The torch-roll axis of a welding robot takes its power from a keyed belt pulley, and this part hands it on to a spur wheel of module 1 with 50 teeth, whose axis lies 35 mm away; 200 robots a year need one each. From the inner face of the inner of two 8 mm bore bearings, the bearings and their lip seal reach 15.5 mm outward, and the pulley's hub runs on to a recess floor at 23.9 mm for an M3 end washer; inward, the wheel's teeth lie between 2 and 7.5 mm, and a fixed cap stands at 8.5 mm. It is fitted from outside through a 25 mm bore, carries up to 1.5 N m at about 1,300 rpm, and the mesh may have no more than 0.05 mm of play.

A 35 mm centre distance with 50 teeth of module 1 leaves 20 teeth for the pinion. That makes it 22 mm across the tips, so it still passes the 25 mm bore, and I can cut the teeth on the shaft instead of keying on a separate gear.

At 1.5 N m the tooth force is 1.5 / 0.010 = 150 N. Over a 5.5 mm face the root sees roughly 85 N/mm². The teeth run a lot, so I choose 42CrMo4 and harden them. They are thinned by 0.02 mm; with the same on the wheel, the play is 0.04 mm.

An 11 mm collar, 2 mm long, is the bearing's shoulder. It is also smaller than the 17.5 mm root circle, so the hob runs out freely over it.

The 8 mm end is ground for bearings and seal. It has a 2 mm keyseat and an M3 thread, and stands 0.1 mm past the pulley's recess floor, so the end washer clamps the shaft and not the bearings.

CAD program (CadQuery, mm):

```python
"""J6 pinion shaft, for the torch-roll axis. Z points outward along the shaft, and the inner face of the inner bearing lies at z = 52.5."""

import math
import cadquery as cq

PITCH = {3: 0.5, 4: 0.7, 5: 0.8, 6: 1.0, 8: 1.25, 10: 1.5, 12: 1.75, 14: 2.0, 16: 2.0, 22: 1.5, 36: 1.5}
TAP_DRILL = {3: 2.5, 4: 3.3, 5: 4.2, 6: 5.0, 8: 6.8, 10: 8.5, 12: 10.2, 14: 12.0, 16: 14.0, 22: 20.5, 36: 34.5}
DRILL_POINT = 0.3

GEAR_FLOOR = 44.5
GEAR_LID_SEAT = 51
J6_SPUR_TEETH = (20, 50)
EDGE_BREAK = 0.5


def flank(module, count, thin, tip=1.0, steps=5):
    """One side of an involute tooth of 20 degrees, root to tip, as (radius, angle from the tooth's middle)."""
    pitch = module * count / 2
    base, root = pitch * math.cos(math.radians(20)), pitch - 1.25 * module

    def roll(r):
        a = math.acos(min(base / r, 1))
        return math.tan(a) - a

    half = (math.pi / 2 - thin / module) / count + roll(pitch)
    low = max(base, root)
    radii = [low + (pitch + tip * module - low) * k / steps for k in range(steps + 1)]
    return [(root, half)] * (root < base) + [(r, half - roll(r)) for r in radii]


def gear(module, count, start, end, thin):
    """A spur gear with involute teeth, each thinner than half its pitch by thin; a tooth stands on +X."""
    side, step = flank(module, count, thin), 2 * math.pi / count
    root, tip = side[0][0], side[-1][0]

    def at(r, a):
        return (r * math.cos(a), r * math.sin(a))

    rim = cq.Workplane("XY", origin=(0, 0, start)).moveTo(*at(root, -side[0][1]))
    for k in range(count):
        rising = [at(r, k * step - a) for r, a in side]
        falling = [at(r, k * step + a) for r, a in side]
        rim = (
            rim.lineTo(*rising[1])
            .spline(rising[2:], includeCurrent=True)
            .threePointArc(at(tip, k * step), falling[-1])
            .spline(falling[-2:0:-1], includeCurrent=True)
            .lineTo(*falling[0])
            .threePointArc(at(root, (k + 0.5) * step), at(root, (k + 1) * step - side[0][1]))
        )
    return rim.close().extrude(end - start)


KEY_PROUD = {2: 0.8, 6: 2.5}
CARTRIDGE_IN = 52.5
SHOULDER_D = 11
INPUT_D = 8
PULLEY_OUT = 78.5
INPUT_KEY = 2
KEY_LONG = 8
INPUT_END = PULLEY_OUT - 2
END_FLOAT = 0.1
END_SCREW_M = 3
END_SCREW_LENGTH = 8
KEY_SUNK = INPUT_KEY - KEY_PROUD[INPUT_KEY]
J6_THINNING = 0.02

gear_start, gear_end = GEAR_FLOOR + 0.5, GEAR_LID_SEAT - 0.5
pinion = gear(1, J6_SPUR_TEETH[0], gear_start, gear_end, J6_THINNING)

shaft = (
    cq.Workplane("XZ")
    .polyline([
        (0, gear_end),
        (SHOULDER_D / 2, gear_end),
        (SHOULDER_D / 2, CARTRIDGE_IN - EDGE_BREAK),
        (SHOULDER_D / 2 - EDGE_BREAK, CARTRIDGE_IN),
        (INPUT_D / 2, CARTRIDGE_IN),
        (INPUT_D / 2, INPUT_END - EDGE_BREAK),
        (INPUT_D / 2 - EDGE_BREAK, INPUT_END),
        (0, INPUT_END),
    ])
    .close()
    .revolve(360, (0, 0, 0), (0, 1, 0))
)

# The seat of the pulley's key, open at the shaft's end
key_start, key_end = INPUT_END - END_FLOAT - KEY_LONG, INPUT_END + 3
key_seat = (
    cq.Workplane("YZ", origin=(INPUT_D / 2, 0, 0))
    .center(0, (key_start + key_end) / 2)
    .rect(INPUT_KEY, key_end - key_start)
    .extrude(-KEY_SUNK)
    .edges("|X")
    .fillet(INPUT_KEY / 2 - 0.01)
)

# The tapped hole for the end screw
grip = PULLEY_OUT - INPUT_END
tap_depth = END_SCREW_LENGTH - grip + 2 * PITCH[END_SCREW_M]
drill_depth = tap_depth + 3 * PITCH[END_SCREW_M]
small = TAP_DRILL[END_SCREW_M]
end_tap = (
    cq.Workplane("XZ")
    .polyline([
        (0, INPUT_END),
        (END_SCREW_M / 2, INPUT_END),
        (END_SCREW_M / 2, INPUT_END - tap_depth),
        (small / 2, INPUT_END - tap_depth),
        (small / 2, INPUT_END - drill_depth),
        (0, INPUT_END - drill_depth - DRILL_POINT * small),
    ])
    .close()
    .revolve(360, (0, 0, 0), (0, 1, 0))
)

result = pinion.union(shaft).cut(key_seat).cut(end_tap)
```
